- Holds two linear guide blocks in line, so that a gantry's ram can slide vertically past its carriage.
- Datum: centre of the upright, x up; the blocks are in front.
- Blocks: 48 mm wide, centred at x = ±217, y = 0, each with four M6 threads, 8 mm deep, on 35 × 35 mm. A hand clamp of the same width may sit at x = −95, with M6 on 20 × 20 mm.
- Behind: two ribs, 20 mm thick and 250 mm high, above and below a 30 mm carriage plate. The upper is at y = 0, the lower at y = 27.5. Each has four M8 screws, 65 to 230 mm from the plate. On half the uprights, each also has a 6 mm dowel at 200 mm, standing out 8 mm.
- Block load: up to 2.5 kN square to the face.
- In an overrun a 22 mm buffer strikes the back at (−186.5, −30.5) with 2.6 kN.
- 24 a year, indoors.

Straightness between the two blocks matters most, so both seats lie in one groove, milled in a single pass along the full 530 mm. I use 6061-T6 flat bar, 90 mm wide.

The groove is 49 mm wide and 3 mm deep, offset by 0.5 mm. Each block is pushed against the same flank and has 1 mm free on the other side. Behind the groove 20 mm of metal remains.

M6 screws enter from the back, with heads sunk 7 mm. A 20 mm screw then reaches 7 mm into the block's 8 mm thread. At 2.5 kN, four screws share 625 N each.

Eight M8 threads take the ribs, which back the bar along nearly all its height. The lower four stand only 3.5 mm from the flank that sets the blocks. Right through the bar, they would cut 0.5 mm into it and could leave burrs under the lower block's edge. So these four are blind from the back: thread 16 mm deep, core hole 19 mm. Their screws reach in 15 mm. Only 3 mm of core hole lies beyond the thread, so it is finished with a bottoming tap. The upper dowel has a round hole; the lower has a 10 mm slot along x. So the dowels set the bar sideways without fighting over their distance.

The back stays flat where the buffer strikes.

The model, in CadQuery:

```python
"""Upright. x points up and z to the back; z = 0 is the groove's floor."""

import cadquery as cq

CLEAR = {3: 3.4, 4: 4.5, 5: 5.5, 6: 6.6, 8: 9, 10: 11, 12: 13.5}
SINK = {6: 11, 8: 14, 12: 20}
DOWEL_SLIP = 0.02
BLOCK_W = 48
BLOCK_HOLES = 35
PLATE_T = 30
GROOVE_W = 49
UPRIGHT_W, UPRIGHT_T, UPRIGHT_CORNER = 90, 20, 7
UPRIGHT_LIP = 3  # the Z blocks are set against one flank of a groove
WEB_H = 250
UPRIGHT_L = 2 * WEB_H + PLATE_T
WEB_SHIFT = 27.5  # the lower ribs stand beside the upper ones, so that both can be screwed through the plate
WEB_SCREWS = [WEB_H - 20 - 55 * k for k in range(4)]
LOWER_THREAD, LOWER_CORE = 16, (6.8, 19)  # the lower rib's threads are blind, to spare the flank that sets the blocks
GUIDE_DOWEL = (6, 20)
DOWEL_SLOT_DEPTH = 9
WEB_DOWEL = 200
UPRIGHT_SLOT = 10
SLIP_D = GUIDE_DOWEL[0] + DOWEL_SLIP
RAIL_CLAMP_HOLES = 20
RAIL_CLAMP_AT = -95
Z_BLOCKS = (-UPRIGHT_L / 2 + 48, UPRIGHT_L / 2 - 48)
UPRIGHT_SINK = 7


def grid(dx, dy, x=0, y=0):
    """The corners of a rectangle; its two ends if a side is 0."""
    return sorted({(x + i * dx / 2, y + j * dy / 2) for i in (-1, 1) for j in (-1, 1)})


UPRIGHT_SCREWS = [spot for x in Z_BLOCKS for spot in grid(BLOCK_HOLES, BLOCK_HOLES, x)]
UPRIGHT_THREADS = [(s * (PLATE_T / 2 + x), y) for s, y in ((1, 0), (-1, WEB_SHIFT)) for x in WEB_SCREWS]
UPRIGHT_DOWELS = [(PLATE_T / 2 + WEB_DOWEL, 0), (-PLATE_T / 2 - WEB_DOWEL, WEB_SHIFT)]  # a hole and a slot
UPRIGHT_GROOVE_Y = (BLOCK_W - GROOVE_W) / 2
RAIL_CLAMP_SCREWS = grid(RAIL_CLAMP_HOLES, RAIL_CLAMP_HOLES, RAIL_CLAMP_AT)


def make_upright():
    groove = (
        cq.Workplane("XY", origin=(0, UPRIGHT_GROOVE_Y, -UPRIGHT_LIP))
        .rect(UPRIGHT_L, GROOVE_W)
        .extrude(UPRIGHT_LIP)
    )
    return (
        cq.Workplane("XY", origin=(0, 0, -UPRIGHT_LIP))
        .rect(UPRIGHT_L, UPRIGHT_W)
        .extrude(UPRIGHT_LIP + UPRIGHT_T)
        .edges("|Z")
        .chamfer(UPRIGHT_CORNER)
        .cut(groove)
        .faces(">Z")
        .workplane(origin=(0, 0, UPRIGHT_T))
        .pushPoints(UPRIGHT_SCREWS + RAIL_CLAMP_SCREWS)
        .cboreHole(CLEAR[6], SINK[6], UPRIGHT_SINK)
        .pushPoints(UPRIGHT_THREADS[:4])
        .hole(8)
        .pushPoints(UPRIGHT_THREADS[4:])
        .cboreHole(LOWER_CORE[0], 8, LOWER_THREAD, depth=LOWER_CORE[1])
        .pushPoints(UPRIGHT_DOWELS[:1])
        .hole(SLIP_D)
        .pushPoints(UPRIGHT_DOWELS[1:])
        .slot2D(UPRIGHT_SLOT, SLIP_D)
        .cutBlind(-DOWEL_SLOT_DEPTH)
    )


result = make_upright()
```
